This cap closes the open end of a collaborative robot's shoulder barrel. Behind it lies the joint's drive board, which is serviced from here, so the cap comes off now and then.

The barrel's rim is flat and 92 mm across. It has three M3 threads, 8.5 mm deep, on an 80 mm circle at 60, 180 and 300°. Leads and an air hose loop out of the barrel; within 18 mm of the axis they rise 18 mm above the rim, and they must not be pinched. The cap moves among people and may press on someone with up to 140 N, so no edge or screw head should stand out. We build 120 a year and have no money for moulds.

With no mould budget and 120 a year, the cap is sintered in PA12 and painted.

It is a dome, 92 mm across to run on from the barrel and about 36 mm high. The rounded form spreads a contact better than a flat lid with an edge. With a 2.5 mm wall it leaves over 10 mm above the hose loop.

Three bosses of 9.5 mm reach from the rim up to the skin, each tied to the wall by a web. The screws clamp 3 mm of plastic, so an M3 x 10 enters the barrel by 7 mm. Their heads lie in 6.2 mm wells, below the surface. Near the rim the dome is steep, and a closed well would leave a thin sliver outside the head. Higher up each well is therefore open to the side.

CAD program (build123d, mm):

```python
"""Shoulder cap. The barrel's axis is Y; the rim lies at y = 54, and the dome rises from it toward +Y."""

import math
from dataclasses import dataclass
from functools import cache
from build123d import *

UPPER_ARM, FOREARM = 300, 260
CLEAR = {2.5: 2.9, 3: 3.4, 4: 4.5, 5: 5.5, 6: 6.6, 8: 9, 10: 11}
PITCH = {2: 0.4, 2.5: 0.45, 3: 0.5, 4: 0.7, 5: 0.8, 6: 1, 8: 1.25}
TAP_DRILL = {2.5: 2.05, 3: 2.5, 4: 3.3, 5: 4.2, 6: 5, 8: 6.8}
SPLINE_SEAT = 8  # the rigid ring lies on the retainer here
FLOOR, FLOOR_LIP, SPRING_H = 8, 1.6, 1.4
RECESS = 10.5  # the cartridge's flange and screw heads lie so deep in the link
OUT_PROUD, OUT_PILOT = 3, 2  # the output ring stands out of the fixed ring, and enters the driven piece
ROW_LAND = 1.2  # under the output bearing's row, which lies low so that the output's screw holes stay clear of its raceway
CUP_SEAL_AT = 4
BRAKE_H = 12
MOTOR_DISC_T = 3
OUTPUT_DISC_T = 1.5
DISC_GAP = 0.5
READ_GAP = 0.4
CHIP_H = 0.9
READER_T = 1
ENCODER_BEARING = (20, 27, 4)
CARRIER_LIP = 0.6
NOSE_END = DISC_GAP + MOTOR_DISC_T  # this and the next four are depths behind the brake
TRACK_FACE = NOSE_END + DISC_GAP + OUTPUT_DISC_T
READER_SEAT = TRACK_FACE + READ_GAP + CHIP_H + READER_T
BEARING_FRONT = READER_SEAT + 0.1
CARRIER_BACK = BEARING_FRONT + ENCODER_BEARING[2] + CARRIER_LIP
SPACER_H = 4
BOARD_T = 1.6
STOP_H = 5
FLANGE_T = 10
SOCKET_WALL = 4
BAND_STRETCH = 0.022


@dataclass(frozen=True)
class Drive:
    size: int  # of the strain wave gear
    d: int  # stator, rigid ring and output bearing
    stack: int
    winding: float
    gap_d: int
    rotor_bore: int
    rim: float
    shaft: int
    bearing: tuple  # name, outside, width
    tube: int
    spline_w: float
    spline_pcd: int
    spline_n: int
    pitch_d: float
    cup: float
    boss: int
    boss_pcd: int
    boss_n: int
    boss_m: int
    cup_seal: int  # its outside
    ring_w: int
    row: tuple  # of crossed rollers: diameter, half the height of its groove, static load in kN, tilting moment while running in N m
    out_d: int
    out_pcd: int
    out_m: int
    out_thread: float  # its depth in the output ring
    flange_screw: tuple  # length, and grip in a flange
    dowel: int
    stop_pin: tuple  # diameter and length
    long_screw: int
    head_seat: int
    mount_angles: tuple  # one hole is out of step, so the cartridge goes in one way only
    radial_m: int
    radial_n: int
    motor_nm: float
    brake_nm: float
    rated: float
    peak: int
    speed: int

    housing_d = property(lambda s: s.d + 4)
    mount_pcd = property(lambda s: s.d + 10)
    flange_d = property(lambda s: s.d + 16)
    stack_top = property(lambda s: -s.winding - 1.5)
    stack_end = property(lambda s: s.stack_top - s.stack)
    floor_in = property(lambda s: s.stack_end - s.winding - 1.5)
    floor_out = property(lambda s: s.floor_in - FLOOR)
    rear_bearing = property(lambda s: s.floor_out + FLOOR_LIP + SPRING_H)
    brake_end = property(lambda s: s.floor_out - BRAKE_H)
    board_z = property(lambda s: s.brake_end - CARRIER_BACK - SPACER_H)
    board_back = property(lambda s: s.board_z - BOARD_T)
    nose = property(lambda s: s.shaft - 1)  # both ends of the rotor shaft
    spline_top = property(lambda s: SPLINE_SEAT + s.spline_w)
    boss_z = property(lambda s: s.spline_top + s.cup)
    cup_seal_z = property(lambda s: s.spline_top + CUP_SEAL_AT)
    ring_z = property(lambda s: s.boss_z + 1)
    row_z = property(lambda s: s.ring_z + ROW_LAND + s.row[1])
    ring_top = property(lambda s: s.ring_z + s.ring_w)
    out_z = property(lambda s: s.ring_top + OUT_PROUD)
    coil_r = property(lambda s: s.gap_d / 2 + 1.3)
    set_z = property(lambda s: s.ring_z - 2)
    stop_r = property(lambda s: (s.d - s.stop_pin[0]) / 2 - 1.5)
    stop_angle = property(lambda s: 180 / s.spline_n)
    stop_seat = property(lambda s: s.stop_pin[1] - STOP_H)
    roll_groove = property(lambda s: s.stop_pin[0] + 0.5)
    bearing_sizes = property(lambda s: (s.shaft, *s.bearing[1:]))
    socket_r = property(lambda s: s.housing_d / 2 + SOCKET_WALL)
    band_bore_r = property(lambda s: s.socket_r * (1 - BAND_STRETCH))


SIZE_20 = Drive(size=20, d=70, stack=10, winding=5, gap_d=51, rotor_bore=40, rim=2, shaft=20, bearing=("6804", 32, 7), tube=16,
                spline_w=7.5, spline_pcd=62, spline_n=12, pitch_d=50.8, cup=21.3, boss=34, boss_pcd=25, boss_n=8, boss_m=5, cup_seal=35,
                ring_w=13, row=(50, 2.8, 9, 91), out_d=46, out_pcd=37, out_m=5, out_thread=9.5, flange_screw=(12, 4.5), dowel=3, stop_pin=(5, 12), long_screw=45, head_seat=47,
                mount_angles=(15, 67.5, 112.5, 157.5, 202.5, 247.5, 292.5, 337.5), radial_m=4, radial_n=8, motor_nm=0.75, brake_nm=0.8, rated=52, peak=107, speed=120)
SIZE_17 = Drive(size=17, d=60, stack=10, winding=4.5, gap_d=43, rotor_bore=33, rim=1.8, shaft=17, bearing=("6803", 26, 5), tube=13,
                spline_w=6.5, spline_pcd=54, spline_n=8, pitch_d=43.2, cup=21.4, boss=29, boss_pcd=21, boss_n=8, boss_m=4, cup_seal=30,
                ring_w=12, row=(41, 2.4, 6.5, 55), out_d=39, out_pcd=31, out_m=4, out_thread=7.6, flange_screw=(12, 5.5), dowel=3, stop_pin=(4, 12), long_screw=40, head_seat=42,
                mount_angles=(15, 67.5, 112.5, 157.5, 202.5, 247.5, 292.5, 337.5), radial_m=4, radial_n=8, motor_nm=0.5, brake_nm=0.4, rated=24, peak=54, speed=150)
SIZE_14 = Drive(size=14, d=50, stack=8, winding=4, gap_d=35, rotor_bore=26, rim=1.6, shaft=15, bearing=("6802", 24, 5), tube=11,
                spline_w=6, spline_pcd=44, spline_n=6, pitch_d=35.6, cup=18.5, boss=23, boss_pcd=17, boss_n=8, boss_m=3, cup_seal=24,
                ring_w=11, row=(33, 2.4, 5.5, 38), out_d=33, out_pcd=28, out_m=3, out_thread=5, flange_screw=(10, 6), dowel=2, stop_pin=(4, 10), long_screw=40, head_seat=41,
                mount_angles=(10, 60, 120, 180, 240, 300), radial_m=3, radial_n=6, motor_nm=0.25, brake_nm=0.2, rated=7.8, peak=28, speed=180)
SEAM = -27
PITCH_MOUNT = SEAM + RECESS
COVER_WALL = 2.5
HUB_FLOOR = 10
HUB_WALL = 5.5
CAP_GRIP, BOSS_D, CAP_SINK = 3, 9.5, 6.2
SHOULDER_NECK = 76  # from the shoulder's centre to the band of axis 1


@dataclass(frozen=True)
class Pair:
    """A T-shaped link, which holds a pitch drive, and the L-shaped link that this turns."""
    before: Drive
    pitch: Drive
    after: Drive
    r: int  # barrel and hub
    root: float  # where the neck meets the band
    neck: tuple  # rows: x, y0, y1, half width
    seat: int  # the cap's rim
    tail: int  # the cap's tip
    dome: int
    cap_angle: int  # of the two screws beside the tail's
    arm: tuple  # rows: x, y0, y1, half width, fullness
    scoop: tuple  # the inside of the L: x, y
    fall: int  # it falls away so far at its edges
    sweep: tuple  # the cover's rim, from the hub on: x, y
    cover: tuple  # rows: y, radius, tail
    mount: int  # the roll drive seats here
    collar_r: int
    ring_r: int
    cover_r: float  # the circle of the cover's screws
    recess: float = RECESS  # the collar reaches so far over the roll drive
    skirt: int = 0  # the cover reaches so far down over the hub
    cover_angle: int = 80  # of the two screws beside the rear one
    coupling: tuple = (40, 15)  # on the back of the hub: where the coupling's screw stands, and where the coupling points

    floor = property(lambda s: PITCH_MOUNT - s.pitch.out_z + OUT_PILOT)
    back = property(lambda s: round(s.floor - HUB_FLOOR))
    rim = property(lambda s: s.back + s.skirt)
    hub_r = property(lambda s: s.r - HUB_WALL - (3 if s.skirt else 0))  # the room in the hub, at its floor
    grip = property(lambda s: s.floor - OUT_PILOT - s.back)  # of the screws in the hub
    end = property(lambda s: s.mount + s.recess)
    band_end = property(lambda s: s.mount + s.after.out_z + FLANGE_T + 2)


SHOULDER = Pair(SIZE_20, SIZE_20, SIZE_17, r=46, root=SHOULDER_NECK, neck=((-64, -31, 41, 37), (-48, -25, 40, 34), (-32, -24, 41, 37), (-14, -24, 42, 41)),
                seat=54, tail=46, dome=36, cap_angle=60,
                arm=((-46, -92, 6, 46, 5), (20, -92, 12, 45.5, 5), (52, -86, 26, 44, 4), (86, -68, 38, 42, 3), (116, -48, 41, 41, 2.2), (138, -41, 41, 41, 2), (154, -41, 41, 41, 2)),
                scoop=((55, -18), (65, 3), (88, 50)), fall=24, sweep=((42, -78), (84, -61), (112, -45), (140, -43)),
                cover=((-42, 43, 107), (-56, 43, 103), (-70, 43, 89), (-84, 42, 70), (-97, 33, 46), (-106, 21, 26), (-110, 10, 11)), mount=156, collar_r=44, ring_r=45, cover_r=38.5)
ELBOW = Pair(SIZE_17, SIZE_17, SIZE_14, r=42, root=UPPER_ARM - SHOULDER.band_end, neck=((-66, -31, 36, 32), (-50, -25, 36, 30), (-32, -24, 37, 33), (-14, -24, 38, 37)),
             seat=50, tail=72, dome=27, cap_angle=60,
             arm=((-42, -89, 6, 42, 5), (18, -89, 10, 42, 5), (46, -84, 22, 41, 4), (72, -68, 39, 41, 2.7), (98, -48, 42, 42, 2.2), (116, -42, 42, 42, 2), (133, -42, 42, 42, 2)),
             scoop=((50, -18), (57, 4), (67, 50)), fall=11, sweep=((36, -76), (72, -60), (96, -46), (120, -44)),
             cover=((-43, 39, 93), (-55, 39, 89), (-68, 39, 76), (-81, 38, 60), (-91, 30, 42), (-98, 19, 23), (-101, 9, 10)), mount=135, collar_r=43.5, ring_r=44, cover_r=34.5)
WRIST = Pair(SIZE_14, SIZE_14, SIZE_14, r=39, root=FOREARM - ELBOW.band_end, neck=((-53, -27, 32, 28), (-41, -24, 32, 27), (-28, -24, 33, 30), (-12, -24, 35, 34)),
             seat=46, tail=52, dome=30, cap_angle=45,
             arm=((-39, -78, 4, 39, 5), (14, -78, 14, 39, 5), (36, -68, 27, 38.5, 4), (54, -55, 35, 38, 3), (70, -44, 37, 38, 2.4), (86, -39, 37.5, 37.5, 2.1), (102, -37.5, 37.5, 37.5, 2)),
             scoop=((45, -17), (48, 6), (50, 44)), fall=19, sweep=((34, -56), (52, -48), (70, -40), (90, -39.5)),
             cover=(), mount=122, collar_r=38, ring_r=36, cover_r=29.5, recess=37, skirt=16, cover_angle=55, coupling=(35, 0))
FITTING_HOLE = 8
FITTING_BARREL = 10
FITTING_PAD = 2
FITTING_GRIP = 6
WRIST_FITTINGS, WRIST_PAD = [(-9, way * 10.5) for way in (-1, 1)], (20, 41)  # tool socket and teach button, side by side on the wrist cap
LOW = (Align.CENTER, Align.CENTER, Align.MIN)
ALONG_Y = Plane((0, 0, 0), x_dir=(1, 0, 0), z_dir=(0, 1, 0))
AGAINST_Y = Plane((0, 0, 0), x_dir=(1, 0, 0), z_dir=(0, -1, 0))


def polar(r, angle, z=0):
    return (r * math.cos(math.radians(angle)), r * math.sin(math.radians(angle)), z)


def broken(corners):
    """An outline (r, z) in which a corner (r, z, c) is chamfered by c."""
    out = []
    for k, (r, z, *c) in enumerate(corners):
        for other in (corners[k - 1], corners[(k + 1) % len(corners)]) if c else ():
            run = math.dist(other[:2], (r, z))
            out.append((r + (other[0] - r) * c[0] / run, z + (other[1] - z) * c[0] / run))
        out += [] if c else [(r, z)]
    return out


def half_section(corners, at=Plane.XY):
    """The sketch that is revolved about the z of that plane."""
    return at * Face(Wire.make_polygon([(r, 0, z) for r, z in broken(corners)]))


def drop(y, r, tail, way=-1, point=2.0):
    """A circle about Y at y, drawn out to a tail along X."""
    turns = [2 * math.pi * k / 24 for k in range(24)]
    points = [Vector(way * (r * math.cos(t) + (tail - r) * max(math.cos(t), 0) ** point), y, r * math.sin(t)) for t in turns]
    return Wire([Edge.make_spline(points[12:] + points[:12], periodic=True, parameters=list(range(25)))])


@dataclass(frozen=True)
class Holes:
    """Holes that start in a plane and run against its z. kind: drill, flat (a counterbore), ream, tap, or sunk (drilled and countersunk)."""
    at: Plane
    spots: list
    d: float
    depth: float
    kind: str = "drill"
    through: bool = True
    head: float = 0

    @property
    def drilled(self):
        """A blind hole is drilled deeper than it is tapped or reamed."""
        return self.depth + (0 if self.through else 3 * PITCH[self.d] if self.kind == "tap" else 0.6 if self.kind == "ream" else 0)

    @property
    def core(self):
        return TAP_DRILL[self.d] if self.kind == "tap" else round(self.d - 0.2, 1) if self.kind == "ream" else self.d

    def section(self):
        r, top = self.d / 2, [(0, 0), (self.d / 2, 0)]
        if self.kind == "sunk":
            top = [(0, 0.5), (self.head / 2 + 0.5, 0.5), (r, r - self.head / 2)]
        step = [(self.core / 2, -self.depth), (self.core / 2, -self.drilled)] if self.drilled > self.depth else []
        return [*top, (r, -self.depth), *step, (0, -self.drilled)]

    def threads(self):
        ends = lambda x, y, z: [round(v, 3) for v in self.at.from_local_coords((x, y, z))]
        return [{"male": False, "d": self.d, "pitch": PITCH[self.d], "from": ends(x, y, 0), "to": ends(x, y, -self.depth)} for x, y in self.spots if self.kind == "tap"]


def cutters(holes):
    """What these holes take away."""
    return [h.at.location * Pos(x, y) * Solid.revolve(half_section(h.section()), 360, Axis.Z) for h in holes for x, y in h.spots]


def circle(pcd, angles):
    return [polar(pcd / 2, a)[:2] for a in angles]


def cap_spots(p):
    """In the plane of the rim, whose y is the link's -z."""
    return [*circle(2 * p.r - 12, (p.cap_angle, -p.cap_angle)), (8 - p.tail if p.tail > p.r else 6 - p.r, 0)]


@cache
def cap_skin(p, wall=0.0):
    rows = []
    for k in range(9):
        t = math.radians(84) * k / 8
        r = (p.r - wall) * math.cos(t) ** 0.85
        rows.append(drop(p.seat + (p.dome - wall) * math.sin(t), r, r + (p.tail - p.r) * math.cos(t) ** 2.6, point=2.5))
    return Solid.make_loft(rows)


def sunk_bosses(at, spots, skin):
    """Bosses that reach from a cover's skin to its rim, and the counterbored holes in them. Each counterbore is open outward where the skin beside it would run thin."""
    bosses, sinks, outward = [], [], (Align.MIN, Align.CENTER, Align.MIN)
    for x, y in spots:
        place = at.location * Pos(x, y) * Rot(0, 0, math.degrees(math.atan2(y, x)))
        beside = Axis((place * Pos(BOSS_D / 2, 0, -1)).position, at.z_dir)
        lip = max((at.to_local_coords(hit).Z for hit, _ in skin.find_intersection_points(beside)), default=0)
        with BuildPart(mode=Mode.PRIVATE) as boss:  # a web ties it to the wall
            with Locations((0, 0, -1)):
                Cylinder(BOSS_D / 2, 45, align=LOW)
                Box(BOSS_D, BOSS_D, 45, align=outward)
        with BuildPart(mode=Mode.PRIVATE) as sink:
            with Locations((0, 0, CAP_GRIP)):
                Cylinder(CAP_SINK / 2, 45, align=LOW)
            with Locations((0, 0, max(math.floor(lip), CAP_GRIP))):
                Box(BOSS_D, CAP_SINK, 30, align=outward)
        bosses.append(place * boss.part)
        sinks.append(place * sink.part)
    return bosses, cutters([Holes(at.offset(CAP_GRIP + 1), spots, CLEAR[3], CAP_GRIP + 2)]), sinks


def fitting_face(p):
    """Of the pad on the upper arm's cover, or of that on the wrist cap."""
    return ALONG_Y.offset(p.seat + p.dome + FITTING_PAD) if p is WRIST else AGAINST_Y.offset(FITTING_PAD - p.cover[-1][0])


def wrist_pad(start, inset=0.0):
    """The pad on the wrist cap, from so far under its face down into the dome."""
    with BuildPart(mode=Mode.PRIVATE) as pad:
        with BuildSketch(fitting_face(WRIST).offset(-start)):
            with Locations((WRIST_FITTINGS[0][0], 0)):
                SlotOverall(WRIST_PAD[1] - 2 * inset, WRIST_PAD[0] - 2 * inset, rotation=90)
        extrude(amount=start - WRIST.dome / 2 - inset)
    return pad.part


UP = (0, 0, 1)


def heading(frame, v=UP):
    return [round(c, 6) for c in ((frame * Pos(*v)).position - frame.position).normalized()]


def step(names, frame, way=UP, travel=30):
    return {"put": names, "from": heading(frame, way), "travel": travel}


p = SHOULDER

bosses, holes, sinks = sunk_bosses(ALONG_Y.offset(p.seat), cap_spots(p), cap_skin(p))
with BuildPart() as cap:
    add(cap_skin(p))
    add(cap_skin(p, COVER_WALL).cut(*bosses), mode=Mode.SUBTRACT)
    add(holes, mode=Mode.SUBTRACT)
    add(sinks, mode=Mode.SUBTRACT)
    if p is WRIST:
        add(wrist_pad(0))
        add(wrist_pad(FITTING_GRIP, COVER_WALL), mode=Mode.SUBTRACT)
        add(cutters([Holes(fitting_face(p), WRIST_FITTINGS, FITTING_HOLE + 0.3, FITTING_BARREL)]), mode=Mode.SUBTRACT)

result = cap.part
```
